- Outer guard of a track unit, which also carries a chain case of under 2 kg. One for each side of the machine, 200 a year.
- Coordinates in mm: x toward the tail, z above the floor.
- Seats, all in one plane: M8 bolts at (203, 182) and (203, 142); M5 posts at (−159, 184), (−150, 296) and (0, 296).
- Chain case: M5 screws at (314.3, 150.9) and (362.9, 119.3).
- Two M5 screw ends reach 1 mm into the plate from outside at (307.6, 105.8) and (324.4, 94.9). They can be moved 20 mm, upward and aft at 57° from level.
- Wheels turning in the plate's plane: 140 across at (−363.5, 250), sliding 11.5 aft; 110 at (−280, 140); 64 at (137, 288).
- Fixed housings, 84 across, at (272.2, 178.2) and (405, 92).
- The track's inside passes above at z = 320 as far aft as x = 137. It then bends down over the wheel there and runs straight from (153.6, 315.4) to (436.6, 144.2).
- Mud, stones, rain.

All seats lie in one plane, so the guard can be a flat plate. With no bends or countersinks, the same piece turned over fits the other side. I laser-cut it from 3 mm mild steel and powder-coat it.

The wheels decide the front and top edges. A cut-out of 80 mm radius lets the sliding wheel go its 11.5 mm aft, and it touches just beyond that. The other two wheels get radii of 68 and 41 mm. Round the housings the gap is 1 mm, which keeps stones out. The top edge at 308 mm stays 12 mm under the track. Aft of the 64 mm wheel the edge slopes down with the track and stays at least 7.8 mm from it.

Holes are 9 mm for M8 and 5.5 mm for M5. The movable screw ends get slots 7 mm wide, long enough for their 20 mm of travel.

The remaining round holes and the chevrons serve none of the interfaces above.

The model, in build123d:

```python
"""Side plate. Its y is the height above the floor (the brief's z); its thickness lies half on each side of z = 0."""

import math
from build123d import *

CLEAR = {3: 3.4, 4: 4.5, 5: 5.5, 6: 6.6, 8: 9, 10: 11}  # clearance holes, ISO 273
CREST = (137, 288)
DRIVE = (405, 92)
SIDE_T = 3
SIDE_OUTLINE = [(-300, 308), (-300, 131), (-157, 113), (-118, 138), (40, 118), (50, 94), (80, 92), (103, 111), (262, 103),
                (350, 76), (392, 138), (322, 186), (316, 208), (147, 308)]
SIDE_BITES = [(-361, 246, 80), (-279, 141, 68), (*CREST, 41)]  # cut-outs round the wheels
SIDE_HOLES = [(-86, 251, 18), (-25, 211, 14), (-144, 189, 11), (75, 160, 30), (120, 177, 8), (116, 147, 8),
              (-141, 201, 3), (-130, 186, 3), (-146, 176, 3), (-108, 205, 4)]
SIDE_CHEVRONS = [(-204, 251, 9, 3), (-187, 251, 11, 3), (-165, 250, 13, 3.5), (-138, 250, 15, 3.5),
                 (62, 232, 14, 6), (81, 230, 14, 5), (98, 229, 14, 3.5)]  # point, half span, width
SIDE_SWEEP = 25
SIDE_STUDS = [(203, 182), (203, 142)]  # M8, under dome nuts
SIDE_POSTS = [(-159, 184), (-150, 296), (0, 296)]  # M5, on flush studs; the upper two, under the track's edge
CHAIN_PITCH, CHAIN_LINKS, TEETH = 12.7, 42, 17  # ISO 606 08B-1
SPROCKET_PCD = CHAIN_PITCH / math.sin(math.pi / TEETH)
CHAIN_KINK = 6  # a shoe bends the lower strand in by this angle at each sprocket
KINK = math.radians(CHAIN_KINK)
CHAIN_C = ((CHAIN_LINKS - TEETH - TEETH * CHAIN_KINK / 180) * CHAIN_PITCH + SPROCKET_PCD * math.tan(KINK)) / (1 + 1 / math.cos(KINK))
CHAIN_FALL = 33  # the chain case falls toward the tail
SHAFT = (DRIVE[0] - CHAIN_C * math.cos(math.radians(CHAIN_FALL)), DRIVE[1] + CHAIN_C * math.sin(math.radians(CHAIN_FALL)))
CHAIN_H = 11.81
HOUSING_D = 84
CASE_SCREWS = [(-29, 0), (29, 0)]
SHOE_PITCH = 20
SHOE_DOWN = 8.5
SHOE_TRAVEL = 20  # it takes up 1.6% of wear
SHOE_Y = (CHAIN_C - CHAIN_PITCH) / 2 * math.tan(KINK) - SPROCKET_PCD / 2 / math.cos(KINK) - CHAIN_H / 2 - SHOE_DOWN


def polar(radius, angle, about=(0, 0)):
    return about[0] + radius * math.cos(math.radians(angle)), about[1] + radius * math.sin(math.radians(angle))


def heading(a, b):
    return math.degrees(math.atan2(b[1] - a[1], b[0] - a[0]))


def moved_left(points, depths):
    """An open line of points, each stretch moved to its left by its depth."""
    ways = [heading(a, b) for a, b in zip(points, points[1:])]
    corners = []
    for point, way, after, depth, then in zip(points[1:], ways, ways[1:], depths, depths[1:]):
        turn = math.radians(after - way)
        corners.append(polar((depth * math.cos(turn) - then) / math.sin(turn), way, polar(depth, way + 90, point)))
    return [polar(depths[0], ways[0] + 90, points[0]), *corners, polar(depths[-1], ways[-1] + 90, points[-1])]


def chevron(span, width, sweep):
    """A slot like an arrowhead, its point at the origin and its arms swept back along +x."""
    tip = (span * math.tan(math.radians(sweep)), span)
    outer = [(tip[0], -span), (0, 0), tip]
    with BuildSketch() as slot:
        Polygon(*moved_left(outer, [-width] * 2), *outer[::-1], align=None)
        fillet(slot.vertices(), width / 7)
    return slot.sketch


def on_case(along, across):
    """A point given from the chain case's middle, in x and z."""
    return polar(across, 90 - CHAIN_FALL, polar(CHAIN_C / 2 + along, -CHAIN_FALL, SHAFT))


def shoe_slots(width):
    """For the screws of the chain's shoe, from the chain case's middle."""
    with BuildSketch() as slots:
        with Locations((0, SHOE_Y + SHOE_TRAVEL / 2 - 0.5)):
            with GridLocations(SHOE_PITCH, 1, 2, 1):
                SlotCenterToCenter(SHOE_TRAVEL + 1, width, rotation=90)
    return slots.sketch


CASE_POSTS = [on_case(*at) for at in CASE_SCREWS]

with BuildPart() as plate:
    with BuildSketch() as blank:
        Polygon(*SIDE_OUTLINE, align=None)
        for x, z, r in [*SIDE_BITES, (*SHAFT, HOUSING_D / 2 + 1), (*DRIVE, HOUSING_D / 2 + 1)]:
            with Locations((x, z)):
                Circle(r, mode=Mode.SUBTRACT)
        fillet(blank.face().outer_wire().vertices().filter_by(lambda v: v.X < DRIVE[0] - 90), 2)
        for x, z, d in [*SIDE_HOLES, *[(*at, CLEAR[8]) for at in SIDE_STUDS], *[(*at, CLEAR[5]) for at in SIDE_POSTS + CASE_POSTS]]:
            with Locations((x, z)):
                Circle(d / 2, mode=Mode.SUBTRACT)
        with Locations(Location(on_case(0, 0), -CHAIN_FALL)):
            add(shoe_slots(7), mode=Mode.SUBTRACT)  # behind the chain case
    extrude(amount=SIDE_T / 2, both=True)
    for x, z, span, width in SIDE_CHEVRONS:
        extrude(Pos(x, z) * chevron(span, width, SIDE_SWEEP), SIDE_T, both=True, mode=Mode.SUBTRACT)

result = plate.part
```
